- Closes the open side of a robot's shoulder and guides the camera's cable past it.
- Datum: the arm's middle plane (y = 0), the pan axis (x = 0) and the base's mounting face (z = 0).
- The casting's machined edge lies at y = 128. Its outline there is about 180 mm wide and 200 high, with a radius of about 91 mm round the hinge at x = 25, z = 440. The outside should run on smoothly from the casting's curved skin.
- M4 threads in that edge (x, z): (108, 440), (66.5, 512), (-16.5, 512), (-58, 440), (-27, 366), (77, 366).
- Plugs and wires inside reach y = 136.
- The camera's cable bundle, 16 mm thick, runs upward past x = 25, z = 410. Crews must press it in and pull it out by hand.
- Visible on camera, so it must match the arm's gloss black. Taken off for service. 50 a year.

The outside continues a freely curved skin, and 50 a year won't pay for a mould, so the cover is sintered in PA12 and painted.

Its flat face lies at y = 145. With a 2.5 mm wall the inside is at 142.5, which leaves 6.5 mm over the plugs. The rim carries on the casting's own surface, so no step shows at the joint.

Four M4 screws sit in 8 mm wells, whose floors lie 14 mm below the flat face, so that their heads disappear. The casting's two threads at the hinge's height, (108, 440) and (-58, 440), stay empty: the skin curves away toward the rim, and heads there would stand out of it by over 2 mm at their outer edge. Four screws hold so light a cover, and it hides the two empty threads. Each screw bears on 3 mm of nylon right above the casting's edge, and short screws do. The 11 mm bosses round the wells run out into the wall, which ties them to the rim.

The cable clip is printed on the face: an open ring, 14 mm long, with a 16.4 mm bore and a 2.3 mm wall. Its mouth is 12.8 mm wide, so the 16 mm bundle snaps in and stays, yet a hand can pull it out. The cover stays on meanwhile.

CAD program (CadQuery, mm):

```python
"""Far shoulder cover."""

import math
import cadquery as cq

SHOULDER_X, SHOULDER_Z = 25, 440  # axis 2 from axis 1 and from the mounting face
SHOULDER_R = 102
# Each row: height, the two ends along x, half the width along y, and the exponent of the outline
SHOULDER_SKIN = ((190, -124, 124, 124, 2), (276, -124, 124, 124, 2), (298, -108, 122, 124, 2.3), (325, -80, 118, 126, 2.8), (350, -68, 118, 139, 3.6),
                 (380, -72, 122, 147, 4.8), (410, -76, 126, 147, 5.8), (SHOULDER_Z + SHOULDER_R, -77, 127, 147, 6))
DRAFT = 1.5  # degrees, from the parting of a casting
CLEARANCE = 4.5  # M4
CAP_HEAD = 7  # ISO 4762: across


def circle(pcd, count, start=0, at=(0, 0)):
    """Points evenly spaced on a bolt circle."""
    return [(at[0] + pcd / 2 * math.cos(a), at[1] + pcd / 2 * math.sin(a)) for a in (math.radians(start + 360 * k / count) for k in range(count))]


SEAM, FACE = 128, 145  # the cover's open edge and its flat face, along y
COVER_WALL, COVER_GRIP = 2.5, 3
# The casting's threads at 0 and 180 degrees stay empty: the skin is too low there to hide a head
SCREWS = [*(circle(166, 1, a, (SHOULDER_X, SHOULDER_Z))[0] for a in (60, 120)), (SHOULDER_X - 52, 366), (SHOULDER_X + 52, 366)]
SPINE = (400, SHOULDER_Z)  # the ends of the cover's middle line, at SHOULDER_X
BUNDLE_D, CLIP_WALL = 16, 2.5  # the camera's cables snap into clips on the far covers
CLIP_Z = 410


def section(z, x0, x1, half, n, slope):
    """The outline across a link at z. Both halves lean in from the parting, y = 0, by slope."""
    mid, depth, edges = (x0 + x1) / 2, (x1 - x0) / 2, []
    turns = [k * math.pi / 400 for k in range(401)]
    rise = [abs(math.sin(t)) ** (2 / n) if 0 < k < 400 else 0 for k, t in enumerate(turns)]
    for side in (half, -half):
        lean = min(slope * abs(side), 0.6 * depth) * min(n - 2, 1)
        fine = [cq.Vector(mid + (depth - lean * r) * math.copysign(abs(math.cos(t)) ** (2 / n), math.cos(t)), side * r, z) for t, r in zip(turns, rise)]
        run = [0]
        for a, b in zip(fine, fine[1:]):
            run.append(run[-1] + (b - a).Length)
        points = [fine[0]]
        for k in range(1, 14):
            s = run[-1] * k / 14
            i = max(j for j, length in enumerate(run) if length <= s)
            points.append(fine[i] + (fine[i + 1] - fine[i]) * ((s - run[i]) / (run[i + 1] - run[i])))
        points.append(fine[-1])
        ways = [cq.Vector(-lean, way * side, 0).normalized() * (run[-1] / 14) for way in (1, -1)]
        edges.append(cq.Edge.makeSpline(points, tangents=ways, parameters=list(range(15)), scale=False))
    return cq.Wire.assembleEdges(edges)


def round_end(row, radius):
    """Rows that close a link like a puck about its hinge."""
    z, x0, x1, half, n = row
    mid, depth, rows = (x0 + x1) / 2, (x1 - x0) / 2, []
    for f in (0.12, 0.2, 0.3, 0.4, 0.5, 0.6, 0.7, 0.8, 0.87, 0.93, 0.97, 0.99, 1):
        c = math.sqrt(1 - f * f)
        rows.append((z + radius * (1 - c), mid - depth * f, mid + depth * f, half * (1 - c**n) ** (1 / n), n - (n - 2) * 0.62 * c**1.5))
    return rows


def even(rows):
    """Rows at even steps, on curves that pass through the given ones and never overshoot them."""
    steps = [math.hypot(b[0] - a[0], max(abs(v - u) for u, v in zip(a[1:4], b[1:4]))) for a, b in zip(rows, rows[1:])]
    rates = [[(v - u) / h for u, v in zip(a, b)] for a, b, h in zip(rows, rows[1:], steps)]
    slopes = [rates[0], *([2 * p * q / (p + q) if p * q > 0 else 0 for p, q in zip(a, b)] for a, b in zip(rates, rates[1:])), rates[-1]]
    out, count = [], min(max(round(sum(steps) / 14), 20), 40)
    for i in range(count):
        s, k = i * sum(steps) / (count - 1), 0
        while k < len(steps) - 1 and s > steps[k]:
            s, k = s - steps[k], k + 1
        t, h = s / steps[k], steps[k]
        out.append([(1 + 2 * t) * (1 - t) ** 2 * a + t * (1 - t) ** 2 * h * p + t * t * (3 - 2 * t) * b + t * t * (t - 1) * h * q
                    for a, b, p, q in zip(rows[k], rows[k + 1], slopes[k], slopes[k + 1])])
    return out


def sculpted(rows, wall=0):
    """A link's outer body, or with wall the room inside it."""
    beside = [(rows[max(k - 1, 0)], rows[min(k + 1, len(rows) - 1)]) for k in range(len(rows))]
    rows = [(r[0], *(r[i] + way * wall * math.hypot(1, (b[i] - a[i]) / (b[0] - a[0])) for i, way in ((1, 1), (2, -1), (3, -1))), r[4]) for r, (a, b) in zip(rows, beside)]
    rows = rows[:-1] + round_end((rows[-1][0] - wall, *rows[-1][1:]), wall - SHOULDER_R)[::-1]
    return cq.Workplane(obj=cq.Solid.makeLoft([section(*row, math.tan(math.radians(DRAFT))) for row in even(rows)]))


def slab(y0, y1):
    """All that lies between two flanks."""
    return cq.Workplane("XZ", origin=(SHOULDER_X, y0, 400)).rect(500, 600).extrude(y0 - y1)


def screw_boss(x, z, d, y0, y1, flare=2):
    """A boss for a cover's screw, run out into the wall: away from the spine, the line down the cover's middle. flare: how many times as wide it gets."""
    way = math.degrees(math.atan2(z - min(max(z, SPINE[0]), SPINE[1]), x - SHOULDER_X))
    return (
        cq.Workplane("XZ", origin=(x, y0, z))
        .transformed(rotate=(0, 0, way))
        .moveTo(0, d / 2)
        .threePointArc((-d / 2, 0), (0, -d / 2))
        .lineTo(20, -flare * d / 2)
        .lineTo(20, flare * d / 2)
        .close()
        .extrude(y0 - y1)
    )


# The room inside the cover
room = sculpted(SHOULDER_SKIN, COVER_WALL).intersect(slab(SEAM - 1, FACE - COVER_WALL))
for x, z in SCREWS:
    room = room.cut(screw_boss(x, z, CAP_HEAD + 4, SEAM - 1, FACE))

# The cap of a cheek, with a flat face and sunk screws
cap = (
    sculpted(SHOULDER_SKIN)
    .intersect(slab(SEAM, FACE))
    .cut(room)
    .copyWorkplane(cq.Workplane("ZX", origin=(0, FACE, 0)))
    .pushPoints([(z, x) for x, z in SCREWS])
    .cboreHole(CLEARANCE, CAP_HEAD + 1, FACE - SEAM - COVER_GRIP)
)

# With an open clip for the camera's cables
r = BUNDLE_D / 2
middle = (SHOULDER_X, FACE + r + 1, CLIP_Z)
clip = (
    cq.Workplane("XY", origin=middle)
    .circle(r + CLIP_WALL)
    .circle(r + 0.2)
    .extrude(7, both=True)
    .cut(cq.Workplane("XY", origin=middle).box(1.6 * r, 2 * r, 20, centered=(True, False, True)))
)

result = cap.union(clip)
```
